- This is the battery deck of a small camera drone, and it closes the body above the circuit boards.
- Datum: middle of the four motors; x right, y forward.
- It rests on four brackets, at y 37.5 to 49.5 and y −28.8 to −39. Their M2 threads are at x ±11.5, y 46.5, 41.5, −31 and −36, and their steps end the plate at y 49.5 and −39.
- Two board stacks below, 20 × 20 mm M2, centred at y 21 and −12.5.
- A 75 g battery on top, held by a 12 mm strap; its lead comes up from the boards. A video aerial's lead leaves near the tail and is tied down there.
- Worst load: 30 N from the battery in a landing, at y 4.
- A soft mount also presses under its tail end.
- Propeller guards lift out upwards beside it, beyond x ±16.
- No carbon-fibre laminate available.
- 2,000 a year.

The 30 N landing load decides the thickness. The plate spans 66 mm between brackets, and the weakest section is at the board holes nearest the middle, where 12.9 mm of width remains. The moment there is about 396 N·mm, so a 2 mm plate sees 396 / (12.9 × 2² / 6) = 46 MPa. At 1.5 mm it would be 82 MPa, too close to the 100 MPa or so that I count on.

Phenolic laminate insulates the boards and is light. It is routed in one program.

At 27.5 mm wide, the plate stays 2.25 mm inside the path of the guards. Two 27 × 11 mm windows pass the battery lead and save weight. The strap slots are 12.5 mm long, in two pairs, so the battery can shift fore and aft. A 6.5 × 3 mm slot at the tail passes the aerial lead, with a 2 mm tie hole on each side. The upper outer edge is chamfered 0.3 mm.

CAD program (FreeCAD, mm):

```python
"""Top plate."""

import FreeCAD as App
import Part
from FreeCAD import Vector

TOP_T = 2
NOSE_END, TAIL_END = 49.5, -39          # the plates end in the brackets' steps
CAMERA_GAP = 19.5                       # takes a 19 mm micro FPV camera
BRACKET_T, EDGE_BREAK = 3.5, 0.3
PLAY = 0.2
M2_CLEAR = 2.2
SCREW_INSETS = (3, 8)                   # plate screws, from each step
PLATE_W, LUG_X = 27.5, 9.3              # a lug at each corner lies on a bracket
STACK_PITCH = 20                        # 20 x 20 M2 board pattern
STACK_YS = (21, -12.5)
WINDOW_L, WINDOW_W = 27, 11
STRAP_L, STRAP_W = 12.5, 2.5            # for a 12 mm battery strap
SCALLOP_X, SCALLOP_Y = 5, -36           # the tail end is cut back between the lugs
CORNER_R, NOOK_R, NOTCH_R = 0.8, 1.2, 3
NOTCH_Y, TAB_R = 43.5, 2.4
LEAD_L, LEAD_W, LEAD_Y = 6.5, 3, -31
TIE_D, TIE_AT = 2, (3.7, -33)
FRONT, REAR, EDGE = NOSE_END - PLAY, TAIL_END + PLAY, PLATE_W / 2
CORNERS = [(-1, 1), (1, 1), (1, -1), (-1, -1)]      # front left, front right, rear right, rear left
STACK_HOLES = [(side * STACK_PITCH / 2, y + end * STACK_PITCH / 2) for y in STACK_YS for side, end in CORNERS]
PLATE_SCREWS = [(side * (CAMERA_GAP + BRACKET_T) / 2, y) for side in (-1, 1) for inset in SCREW_INSETS for y in (NOSE_END - inset, TAIL_END + inset)]


def both_sides(*points):
    return [(side * x, *rest) for x, *rest in points for side in (-1, 1)]


def corners_at(solid, *points):
    """The solid's upright edges that stand at the points."""
    middles = [Vector(x, y, TOP_T / 2) for x, y in points]
    return [e for e in solid.Edges if any(e.CenterOfMass.distanceToPoint(m) < 0.001 for m in middles)]


def slot(x, y, length, width):
    """A round-ended slot along Y, as deep as the plate."""
    r = width / 2
    low, high = y - length / 2 + r, y + length / 2 - r
    wire = Part.Wire([
        Part.LineSegment(Vector(x + r, low, 0), Vector(x + r, high, 0)).toShape(),
        Part.Arc(Vector(x + r, high, 0), Vector(x, high + r, 0), Vector(x - r, high, 0)).toShape(),
        Part.LineSegment(Vector(x - r, high, 0), Vector(x - r, low, 0)).toShape(),
        Part.Arc(Vector(x - r, low, 0), Vector(x, low - r, 0), Vector(x + r, low, 0)).toShape(),
    ])
    return Part.Face(wire).extrude(Vector(0, 0, TOP_T))


def stack_windows():
    return [slot(0, y, WINDOW_L, WINDOW_W) for y in STACK_YS]


def strap_slots():
    return [slot(x, y, STRAP_L, STRAP_W) for x, y in both_sides(*[(STACK_PITCH / 2, y) for y in STACK_YS])]


def lead_slot():
    """Passes the video aerial's lead through the tail of the top plate."""
    return slot(0, LEAD_Y, LEAD_L, LEAD_W)


def hole(x, y, diameter):
    return Part.makeCylinder(diameter / 2, TOP_T + 2, Vector(x, y, -1))


def top_blank():
    lugs = [(LUG_X, REAR), (EDGE, REAR), (EDGE, FRONT), (LUG_X, FRONT)]
    right = [(TAB_R, SCALLOP_Y), (SCALLOP_X, SCALLOP_Y), *lugs, (LUG_X, NOTCH_Y)]
    left = [(-x, y) for x, y in reversed(right)]
    points = [Vector(x, y, 0) for x, y in right + left]
    tab = Part.Arc(points[-1], Vector(0, SCALLOP_Y - TAB_R, 0), points[0])
    outline = Part.Wire(Part.makePolygon(points).Edges + [tab.toShape()])
    blank = Part.Face(outline).extrude(Vector(0, 0, TOP_T))
    blank = blank.makeFillet(NOTCH_R, corners_at(blank, *both_sides((LUG_X, NOTCH_Y))))
    blank = blank.makeFillet(NOOK_R, corners_at(blank, *both_sides((TAB_R, SCALLOP_Y), (SCALLOP_X, SCALLOP_Y))))
    return blank.makeFillet(CORNER_R, corners_at(blank, *both_sides(*lugs)))


plate = top_blank()
plate = plate.makeChamfer(EDGE_BREAK, [e for e in plate.Edges if e.CenterOfMass.z > TOP_T - 0.001])
openings = stack_windows() + strap_slots() + [lead_slot()]
openings += [hole(x, y, M2_CLEAR) for x, y in STACK_HOLES + PLATE_SCREWS]
openings += [hole(x, y, TIE_D) for x, y in both_sides(TIE_AT)]
plate = plate.cut(openings)

result = plate
Part.show(result)
```
